In the front of a solvent washer's frame, an upright is needed between a lower and an upper rail of 304 tube, 40 mm deep and 1,170 mm apart; it fills the 50 mm between a 730 mm bay on its left and a 450 mm bay on its right, and passes up to 1,350 N from rail to rail. An electrical box and its door hinges fix to its right face with M6 screws 583 and 1,097 mm above its foot, 20 mm behind its front, and a filter bracket fixes to the middle of its rear face with M6 screws at 400 and 445 mm. Box and door are estimated at 40 kg, of which up to 25 kg hang on this post when the door is open; its inside can't be reached once the frame is together, and 20 machines a year need one each.

The post ties two rails together and gives four screws a hold in a closed section.

Rectangular 304 tube, 50 x 40 x 2 mm, fills the space between the bays and lies flush with the 40 mm rails. It is sawn square to 1,170 mm and welded at both ends. Along its length it is hardly loaded: 1,350 N on the 319 mm² left beside a hole is 4 N/mm².

The screws decide the details. A 2 mm wall holds only two turns of an M6 thread, and no loose nut can be held inside. So there are four 9 mm holes for rivet nuts, which are set from outside: two in the right wall for box and hinges, two in the rear wall for the bracket. Each hole goes through one wall only, so the faces opposite stay whole. With the door open, 250 N put 125 N on each right-hand hole, or 125 / (9 x 2) = 7 N/mm² on its edge.

A 4 mm hole sits in the rear wall, 50 mm up.

The part in OpenSCAD (millimetres):

```openscad
// Hinge post.

$fn = 96;

BOTH = [-1, 1];
RAIL = 40;
POST_W = 50;
POST_L = 1170;
TUBE_WALL = 2;
FOOT_H = 20;
SILL_Z = FOOT_H + RAIL;
RIVET_NUT_HOLE = 9;
WELD_VENT = 4;
POST_VENT_Z = 50;
BRACKET_SCREW_Z = [505, 460];
DOOR_Z = 900;
HINGE_Y = 257;

module rounded_rectangle(length, width, radius) {
    offset(r = radius)
        square([length - 2 * radius, width - 2 * radius], center = true);
}

module box_tube(width, height, length) {
    linear_extrude(length)
        difference() {
            rounded_rectangle(width, height, 1.5 * TUBE_WALL);
            rounded_rectangle(width - 2 * TUBE_WALL, height - 2 * TUBE_WALL, TUBE_WALL / 2);
        }
}

// Hole through the +x wall at height z.
module bore_x(d, z) {
    translate([0, 0, z])
        rotate([0, 90, 0])
            cylinder(d = d, h = POST_W);
}

// Hole through the +y wall at height z.
module bore_y(d, z) {
    translate([0, 0, z])
        rotate([-90, 0, 0])
            cylinder(d = d, h = RAIL);
}

module post() {
    difference() {
        box_tube(POST_W, RAIL, POST_L);
        bore_y(WELD_VENT, POST_VENT_Z);
    }
}

module box_post() {
    difference() {
        post();
        // for M6 rivet nuts
        for (k = BOTH)
            bore_x(RIVET_NUT_HOLE, DOOR_Z - SILL_Z + k * HINGE_Y);
    }
}

difference() {
    box_post();
    // for the filter's bracket
    for (z = BRACKET_SCREW_Z)
        bore_y(RIVET_NUT_HOLE, z - SILL_Z);
}
```
